A pair of pinched buttons holds each side module on a curtain robot. Datum (mm), front right button: x outward and y back from the robot's middle, z from the button's middle.
- Window: z ±14.3, x 29.7 to 36.8, in a skin of radius 23 about (19.5, −5).
- Robot's flank: wall x 27.5 to 29.5, with a hole from y −14.1 to −18.4, z ±5.3. The button must hook behind it, let go when pressed in by 2, and click home if the module is pushed on without pinching.
- Module's back plate: inner face x 31.5, open within z ±14.4. Its stops, at y −17.8, face inward from z ±14.6 to ±18.2.
- Spring: 3.4 in diameter at x 33.4, standing on the module at y −13.4. It is 7.2 long as fitted, pushing outward with 3.1 N, or 5.5 N when pressed.
- Pull on each button along x: 47 N.
- Fingers must find it unseen.
- 240,000 a year.

A barb 10 mm wide reaches through the flank's hole and stands 1.5 mm behind its edge. The 2 mm press therefore frees it with 0.5 to spare.

Under 47 N the barb's 1.8 mm shank bends and stretches with about 19 MPa, which ABS carries for short pulls. The load goes on through two ears, which overlap the back plate beyond its opening by 1.9 mm at each end. The same ears meet the stops and keep the button in its window.

For a push without pinching, the barb starts as a nose that thickens from 0.9 to 1.9 mm and still clears the hole's edge by 0.1. A ramp of 32° then presses the button in.

The face follows the skin's curve but stands 0.5 mm proud, with three ribs of falling length, so fingers find it behind the curtain. Pockets from behind leave walls of 1.3 to 1.6 mm, and a round seat holds the spring. If the seat ended where the spring stands, at y −20.6, the button would be solid and about 4 mm thick from there to the face, which would show a sink mark. The seat is therefore cored on to 1.6 mm from the face, and a rib 1 mm wide across it carries the spring. It is injection moulded, parted at its back.

The part in OpenSCAD (millimetres):

```openscad
// Latch button. The front one of the right module, z from its middle.

$fn = 96;
eps = 0.001;

THIN_WALL = 1.6;
DRAFT = 1;
RIB_DRAFT = 0.6;
PLAY = 0.2;
SEAM = 0.1;
WIDTH = 85;
DEPTH = 56;
FACE_Y = DEPTH / 2;
BODY_R = 23;
FLANK_X = 29.5;
MODULE_X = FLANK_X + PLAY;
MODULE_WALL = 1.8;
BACK_X = MODULE_X + MODULE_WALL;
CORNER_AT = [WIDTH / 2 - BODY_R, BODY_R - FACE_Y];
LATCH_L = 28.4;
LATCH_X = 36.5;
LATCH_PROUD = 0.5;
LATCH_RIBS = [[31.7, 23], [33.5, 19], [35.2, 15]];  // place, length
LATCH_BACK_Y = 16.4;
LATCH_EAR_Y = 17.8;
LATCH_EAR_L = 32.6;
LATCH_SEAT_Y = 20.6;
LATCH_SPRING_X = 33.4;
BARB_W = 10;
BARB_SHANK_Y = 18.2;
BARB_Y = 19.9;
BARB_X = 27;
BARB_TIP_X = 23.4;
BARB_TIP_W = 7;
// the nose finds the hole, and the ramp presses the button in
BARB_LAND = 0.2;
BARB_RAMP = 32;
BARB_NOSE_L = 0.8;
BARB_NOSE_T = 0.9;
LATCH_SPRING_D = 3.4;
LATCH_SEAT_RIB = 1;  // the spring stands on it
SIDES = [-1, 1];

inner_x = MODULE_X + SEAM;
back = -LATCH_BACK_Y;
face_d = 2 * (BODY_R + LATCH_PROUD);
high = LATCH_L / 2;
crest_x = BARB_X - BARB_LAND;
knee_x = BARB_TIP_X + BARB_NOSE_L;

// Extrudes a convex x-z outline from y = start down to y = end.
// It has its size at start, and narrows by the draft toward end.
module pad(start, end, draft = DRAFT) {
    depth = start - end;
    translate([0, start, 0])
        rotate([90, 0, 0])
            hull() {
                linear_extrude(eps)
                    children();
                translate([0, 0, depth - eps])
                    linear_extrude(eps)
                        offset(delta = -depth * tan(draft))
                            children();
            }
}

// The round of the body's corner, along z.
module corner(diameter) {
    translate(CORNER_AT)
        cylinder(d = diameter, h = 2 * LATCH_L, center = true, $fn = 360);
}

module slot(length, width) {
    hull()
        for (end = SIDES)
            translate([0, end * (length - width) / 2])
                circle(d = width);
}

module body() {
    intersection() {
        pad(back, -FACE_Y, RIB_DRAFT)
            hull() {
                translate([inner_x, -high])
                    square([1, LATCH_L]);
                for (end = SIDES)
                    translate([LATCH_X - 2, end * (high - 2)])
                        circle(2);
            }
        corner(face_d);
    }
}

module ribs() {
    intersection() {
        for (rib = LATCH_RIBS)
            pad(back - 2, -FACE_Y)
                translate([rib[0], 0])
                    slot(rib[1] + 0.3, 1.2);
        corner(face_d + 0.9);
    }
}

module ears() {
    pad(back, -LATCH_EAR_Y, 0)
        translate([BACK_X + SEAM, -LATCH_EAR_L / 2])
            square([LATCH_X - 2.1 - BACK_X - SEAM, LATCH_EAR_L]);
}

module barb() {
    difference() {
        linear_extrude(BARB_W, center = true)
            polygon([
                [inner_x + 1, back],
                [BARB_TIP_X, back],
                [BARB_TIP_X, back - BARB_NOSE_T],
                [knee_x, (crest_x - knee_x) * tan(BARB_RAMP) - BARB_Y],
                [crest_x, -BARB_Y],
                [BARB_X, -BARB_Y],
                [BARB_X, -BARB_SHANK_Y],
                [inner_x + 1, -BARB_SHANK_Y]
            ]);
        for (end = SIDES)
            pad(0, -FACE_Y, 0)
                polygon([
                    [BARB_TIP_X, end * BARB_TIP_W / 2],
                    [crest_x, end * BARB_W / 2],
                    [crest_x, end * (BARB_W / 2 + 1)],
                    [BARB_TIP_X - 1, end * (BARB_W / 2 + 1)],
                    [BARB_TIP_X - 1, end * BARB_TIP_W / 2]
                ]);
    }
}

module pockets() {
    radius = 0.8;
    intersection() {
        for (side = [0, 1])
            mirror([0, 0, side])
                pad(back + eps, -FACE_Y)
                    offset(r = radius)
                        translate([inner_x + 1.3 + radius, 3.2 + radius])
                            square([LATCH_X - inner_x - 2.6 - 2 * radius,
                                    high - 1.4 - 3.2 - 2 * radius]);
        corner(face_d - 2 * THIN_WALL);
    }
}

// the spring's seat, cored on so that the face doesn't sink
module spring_seat() {
    difference() {
        pad(back + eps, -FACE_Y)
            translate([LATCH_SPRING_X, 0])
                circle(d = LATCH_SPRING_D + 0.4);

        // what stays under the spring: the face's wall, and a rib across the seat
        difference() {
            pad(-LATCH_SEAT_Y, -DEPTH, 0)
                translate([LATCH_SPRING_X, 0])
                    square(2 * LATCH_SPRING_D, center = true);
            corner(face_d - 2 * THIN_WALL);
        }
        pad(-LATCH_SEAT_Y, -FACE_Y - eps, -RIB_DRAFT)
            translate([LATCH_SPRING_X, 0])
                square([LATCH_SPRING_D + 1, LATCH_SEAT_RIB], center = true);
    }
}

difference() {
    union() {
        body();
        ribs();
        ears();
        barb();
    }
    pockets();
    spring_seat();
}
```
